- Sits between a rod end's ball and the lug that carries its pin, and keeps the swinging eye clear of the lug.
- Datum: ball centre, along the pin. The ball is 50.8 mm in diameter, with flat faces at ±18.5 mm, about 34.5 mm across. The eye round it is 25 mm wide and 70 mm in diameter, and must tilt 17 degrees each way.
- The lug's face is at 34.5 mm. It has a recess 36 mm across and 5 mm deep round the pin's bore.
- The pin is 29.96 mm in diameter. Its M24 nut is tightened to 250 N·m, which squeezes the stack with about 52 kN.
- It must stay on the lug when the pin is drawn.
- Yearly need: 1,440.

At 17 degrees the eye's lip comes level with the ball's face at a radius of about 17.5 mm. The spacer therefore starts only 34.5 mm across, stays so for 2 mm, and then widens as a cone to 44 mm, following the room that the tilted eye leaves. A plain 44 mm collar would stop the eye early.

The small face sets the material. Between 34.5 mm and the chamfered 30.2 mm bore there are 170 mm² left, and 52 kN puts 306 MPa on them. Mild steel would yield; 42CrMo4 does not.

The wide end seats on the lug with a shoulder, 16 mm from the ball. Behind it a 36.06 mm spigot presses into the recess and holds the spacer while the pin is out. The spigot is 4.5 mm long, so the shoulder touches before it bottoms. All surfaces are round about one axis, so it is turned from bar, then tumbled and zinc-plated.

The part in FreeCAD (millimetres):

```python
"""Cone spacer; z = 0 is its small face, on the ball's flat, 18.5 mm from the ball's centre, and z runs toward the lug."""

import FreeCAD as App
import Part
from FreeCAD import Vector

SPACER_L, BALL_FACE = 16, 34.5
SPACER_SEAT, SPACER_SEAT_H, SPACER_PRESS = 36, 5, 0.06  # its spigot is pressed into the lug
SPACER_END = SPACER_L + SPACER_SEAT_H - 0.5
SPACER_OUTSIDE = [(BALL_FACE / 2, 0), (BALL_FACE / 2, 2), (22, 10), (22, SPACER_L), ((SPACER_SEAT + SPACER_PRESS) / 2, SPACER_L),
                  ((SPACER_SEAT + SPACER_PRESS) / 2, SPACER_END - 0.5), ((SPACER_SEAT + SPACER_PRESS) / 2 - 0.5, SPACER_END)]
SPACER_BORE = 30.2


def round_bore(d, z0, z1, edge=0.5):
    return [(d / 2 + edge, z0), (d / 2, z0 + edge), (d / 2, z1 - edge), (d / 2 + edge, z1)]


def half_section(outside, inside):
    points = [Vector(r, 0, z) for r, z in outside + inside[::-1]]
    return Part.Face(Part.makePolygon(points + points[:1]))


outside = SPACER_OUTSIDE
inside = round_bore(SPACER_BORE, 0, SPACER_END)

result = half_section(outside, inside).revolve(Vector(0, 0, 0), Vector(0, 0, 1), 360)
Part.show(result)
```
